The underside of a palletizing robot's tapered box arm is pressed lengthways with about 10 kN whenever a 50 kg bag hangs at full reach. It lies between two upright webs whose inner faces are 142 mm apart, and runs from the root flange's front face to an end plate 981 mm further out, rising 100 mm on the way; the box is 272 mm deep at the root and 120 mm at the tip. Measured level from the flange, an M32 x 1.5 cable fitting or its plug must screw in from below at 475 mm and an M4 earth screw from inside at 955 mm, both on the middle line; 60 are made a year.

The arm gets shallower as its moment falls, so the push in this plate stays near 10 kN all along, and one thickness serves. It is 4 mm S235, 142 mm wide and about 986 mm long on the slope.

The full section sees 10,000 / (142 x 4) = 18 MPa. At the M32 thread 110 mm are left, and the stress is 23 MPa. The free width between the webs is 35 times the thickness, little enough for S235 to reach its full strength before it buckles.

A flat rectangle is all the laser has to cut, since the webs give the taper. The two threads are tapped on the middle line, away from the welded edges. The 4 mm plate gives the fitting fewer than three turns, enough for a plug or a cable gland but not for a load.

CAD program (build123d, mm):

```python
"""Arm bottom."""

import math
from build123d import *

CONDUIT_THREAD = 32
EARTH_SCREW = 4


def sin(degrees):
    return math.sin(math.radians(degrees))


def cos(degrees):
    return math.cos(math.radians(degrees))


CHANNEL_X = 108
STRIP_T = 12
RUNNER_H = 45
RAIL_X = CHANNEL_X + STRIP_T
CARRIAGE_T = 18
CARRIAGE_X = RAIL_X + RUNNER_H
FACE_X = CARRIAGE_X + CARRIAGE_T
ROOT, PLATE_T, ARM_W = (236, 292, 12), 4, 150
ARM_X = FACE_X + ROOT[2]
TIP_X = 1176
ARM_ROOT_Z, ARM_TIP_Z = (1384, 1656), (1484, 1604)
CONDUIT_X = 1138
PLUG_X = 670
INNER_EARTH_X = CONDUIT_X + 12
CENTRE = [(0, 0)]
CUT = Mode.SUBTRACT


def block(x0, x1, y0, y1, z0, z1, mode=Mode.ADD):
    with Locations((x0, y0, z0)):
        Box(x1 - x0, y1 - y0, z1 - z0, align=Align.MIN, mode=mode)


def boss(d, z0, z1, spots=CENTRE, plane=Plane.XY, mode=Mode.ADD):
    with Locations([plane.location * Pos(x, y, (z0 + z1) / 2) for x, y in spots]):
        Cylinder(d / 2, abs(z1 - z0), mode=mode)


def holes(d, z0, z1, spots=CENTRE, plane=Plane.XY):
    boss(d, z0, z1, spots, plane, CUT)


def arm_slope(side):
    return math.degrees(math.atan2(ARM_TIP_Z[side] - ARM_ROOT_Z[side], TIP_X - ARM_X))


def on_chord(side, x):
    """A place at x on the arm's underside (0) or top (1), along its slope from the root."""
    return (x - ARM_X) / cos(arm_slope(side)), 0


def arm_chord(side, gland_x):
    """z = 0 is the outside."""
    block(PLATE_T * abs(sin(arm_slope(side)) / cos(arm_slope(side))), on_chord(side, TIP_X)[0], PLATE_T - ARM_W / 2, ARM_W / 2 - PLATE_T, 0, PLATE_T)
    holes(CONDUIT_THREAD, 0, PLATE_T, [on_chord(side, gland_x)])


with BuildPart() as part:
    arm_chord(0, PLUG_X)
    holes(EARTH_SCREW, 0, PLATE_T, [on_chord(0, INNER_EARTH_X)])

result = part.part
```
